Both mudguards of a tiller rest at the front on one cross member, of which 4,000 are needed a year. Measured from the machine's centre line, each mudguard is bolted down with M8 at 84 and 168 mm, on a flat level face; the member joins the engine bed, a steel channel 110 mm wide whose side walls end in the plane of that face, and a 64 mm wide steel channel that butts against its front edge and pulls it forward with about 2.4 kN when helpers lift the machine's nose. Each mudguard weighs about 2 kg with its centre 255 mm out, half of it carried here, and rough ground shakes it with up to 10 g in mud and rain.

The bed's walls end level with the mudguards' seat, so a plain flat bar can run under both. The walls stand on it and are welded there, and the front channel is welded to its edge. A folded section would be lighter but would need cut-outs for the same joints.

I take S235 flat bar, 35 x 10 mm, sawn to 372 mm. That leaves 18 mm beyond the outer bolts. Four 9 mm holes at ±84 and ±168 mm give the M8 bolts some play, to take up errors of pressing and welding.

One mudguard at 10 g puts about 98 N on its half of the bar, 255 mm out. At the inner hole, where 26 mm of width remains, the moment is 98 N x 171 mm = 16.8 Nm and the stress 39 MPa. The front channel's pull, 1.2 kN x 23 mm at each bed wall, gives only 14 MPa on edge. The bar is powder coated together with the bed.

CAD program (CadQuery, mm):

```python
"""Front support."""

import cadquery as cq

SIDES = (-1, 1)  # left, right
SUPPORT_W, SUPPORT_T = 35, 10
SUPPORTS = [(84, 168), (92, 297)]  # bolts


def support_length(bolts):
    return 2 * (bolts[-1] + 18)


bolts = SUPPORTS[0]

result = (
    cq.Workplane("XY")
    .box(SUPPORT_W, support_length(bolts), SUPPORT_T, centered=(True, True, False))
    .translate((0, 0, -SUPPORT_T))
    .pushPoints([(0, side * y) for y in bolts for side in SIDES])
    .circle(9 / 2)
    .cutThruAll()
)
```
